Each leg of a pool robot's floating handle is closed on its outer side by a cover, which also keeps a foam-filled float from falling out sideways. Take the handle's pivot axis as origin and the joint with the inner half as height zero: the inner leg is 38 mm wide at its foot, 20 mm below the pivot, and 45 mm wide at 163 mm up; the pivot's 7 mm tip ends 2.8 mm high under a 9 mm washer, and a 3.5 mm screw enters the inner half at 146 mm. Round the float the inner half widens to a cradle 152 mm wide, whose two arms reach 216 mm up, and the cover's edge meets the cradle's. The float is 146 mm wide and begins 160 mm up, with a shoulder 9.7 mm high and a 134 mm wide nose that rises to 12 mm; the lifting load stays in the inner half, but the cover meets pool walls, sun and chlorine, and 120,000 are made a year.

Sun and knocks decide the material: ASA, moulded as an open shell 12 mm deep. Over the leg its walls are 2.5 mm, with three cross ribs behind the face.

At the float the shell opens into a frame. Its 2 mm lip follows the nose with 0.5 mm of air and overlaps the shoulder by 4 to 6 mm along the sides and bottom. The lip's underside is 10 mm high, so 0.3 mm is left above the shoulder and the float is not clamped.

The pivot's tip passes through a 7.3 mm hole in a 2.5 mm seat. Since the tip stands 0.3 mm proud, its washer tightens on the pivot and the handle still swings. A 10 mm well sinks that washer, and an 8.5 mm well sinks the upper screw's head. Both wells open outward and are formed by the cavity, so the tool needs no slides. The outer edges along the leg are rounded to 1.5 mm.

The model, in FreeCAD:

```python
"""Leg cover. The outer half of a leg, with the rim that keeps the float in its cradle; across, along the leg, outward.
X and Y count from the pivot's axis, Z from the robot's middle: the joint with the inner half is at Z = 211."""

import math
import FreeCAD as App
import Part
from FreeCAD import Vector

SKIN = 2.5
DRAFT, LEAST_DRAFT = 1.0, 0.6
PLAY = 0.3  # on the diameter of moulded running fits
SMALL_CLEAR = 3.9
SPAN = 446.0
COVER_Y = 211.0
UPPER_SCREW = 146.0
CRADLE = [(0, 153, 60), (76, 181, 11), (75.7, 203, 22), (63, 217, 2), (53.5, 206.5)]
CRADLE_ROOM = [(0, 155.6, 58), (73.6, 182.7, 8.6), (73.3, 202, 19), (63, 213.4, 2), (55, 204.8), (0, 204.8)]
FLOAT_FACE = [(0, 161, 55), (67, 186, 5), (66, 194, 4), (52, 203.6), (0, 242.4, 82)]
LEG = [(0, -20), (19, -20, 13)]
PIVOT_TIP_D = 7.0


def both(half):
    """A whole outline from its right half."""
    return [*half, *[(-p[0], *p[1:]) for p in half[::-1] if p[0]]]


def rect(u0, u1, v0, v1, r=0):
    return [(u0, v0, r), (u1, v0, r), (u1, v1, r), (u0, v1, r)]


def lean(depth, draft=LEAST_DRAFT):
    return abs(depth) * math.tan(math.radians(draft))


def outline(corners, z, inset=0.0):
    """A wire at height z through corners (u, v) or (u, v, radius), moved inward by inset."""
    points = [Vector(c[0], c[1], z) for c in corners]
    hand = math.copysign(1, sum(a.cross(b).z for a, b in zip(points, points[1:] + points[:1])))
    bends = []
    for k, point in enumerate(points):
        come = (point - points[k - 1]).normalize()
        go = (points[(k + 1) % len(points)] - point).normalize()
        turn = math.atan2(come.cross(go).z, come.dot(go))
        if abs(turn) < 1e-6:
            continue
        left = Vector(0, 0, 1).cross(come + go).normalize()
        point = point + left * (hand * inset / math.cos(turn / 2))
        radius = corners[k][2] if len(corners[k]) > 2 else 0
        radius = radius and max(radius - inset * hand * math.copysign(1, turn), 0.3)
        reach = radius * abs(math.tan(turn / 2))
        middle = point + left * math.copysign(radius / math.cos(turn / 2) - radius, turn)
        bends.append((point - come * reach, middle, point + go * reach))
    edges = []
    for (start, middle, end), after in zip(bends, bends[1:] + bends[:1]):
        if start != end:
            edges.append(Part.Arc(start, middle, end).toShape())
        edges.append(Part.makeLine(end, after[0]))
    return Part.Wire(edges)


def prism(corners, start, end, draft=0.0, inset=0.0):
    """A solid that has its outline at start and narrows by the draft toward end."""
    foot = outline(corners, start, inset)
    if not draft:
        return Part.Face(foot).extrude(Vector(0, 0, end - start))
    return Part.makeLoft([foot, outline(corners, end, inset + lean(end - start, draft))], True, True)


def cone(d, spot, start, end, draft=0.0):
    foot = Vector(spot[0], spot[1], start)
    depth = end - start
    if not draft:
        return Part.makeCylinder(d / 2, depth, foot)
    return Part.makeCone(d / 2, d / 2 - lean(depth, draft), depth, foot)


CRADLE_SOLID = both(CRADLE + [(53.5, 200), (0, 200)])
LEG_SCREWS = [(0, UPPER_SCREW), (0, 0)]
LEG_ROOM = both([*LEG, (22.6, 168), (0, 168)])
LEG_RIBS = [rect(-half, half, z - 0.8, z + 0.8) for z, half in ((40, 18.6), (75, 19.3), (110, 20))]

face = SPAN / 2
cover = prism(both([*LEG, (22.5, 161.3, 10), *CRADLE[1:], (53.5, 200), (0, 200)]), COVER_Y, face, DRAFT)
rim = []
for e in cover.Edges:
    c = e.CenterOfMass
    if e.BoundBox.ZMin > face - 0.1 and c.y < 213 and (c.y < 195 or abs(c.x) > 65):
        rim.append(e)
cover = cover.makeFillet(1.5, rim)
cover = cover.cut(prism(both(CRADLE_ROOM), COVER_Y, face - 2, LEAST_DRAFT))
cover = cover.cut(prism(both(FLOAT_FACE), face - 3, face, inset=-0.5))
leg_room = prism(LEG_ROOM, COVER_Y, face - SKIN, DRAFT, SKIN)
cover = cover.cut(leg_room.cut(prism(CRADLE_SOLID, COVER_Y, face, -DRAFT)))
for rib in LEG_RIBS:
    cover = cover.fuse(prism(rib, face - 1, COVER_Y + 1, DRAFT))
for spot, d, hole in zip(LEG_SCREWS, (8.5, 10), (SMALL_CLEAR, PIVOT_TIP_D + PLAY)):
    cover = cover.fuse(cone(d + 4, spot, COVER_Y, face - 1, -DRAFT))
    cover = cover.cut(cone(d, spot, COVER_Y + SKIN, face, -DRAFT))
    cover = cover.cut(cone(hole, spot, COVER_Y, face))

result = cover.removeSplitter()
Part.show(result)
```
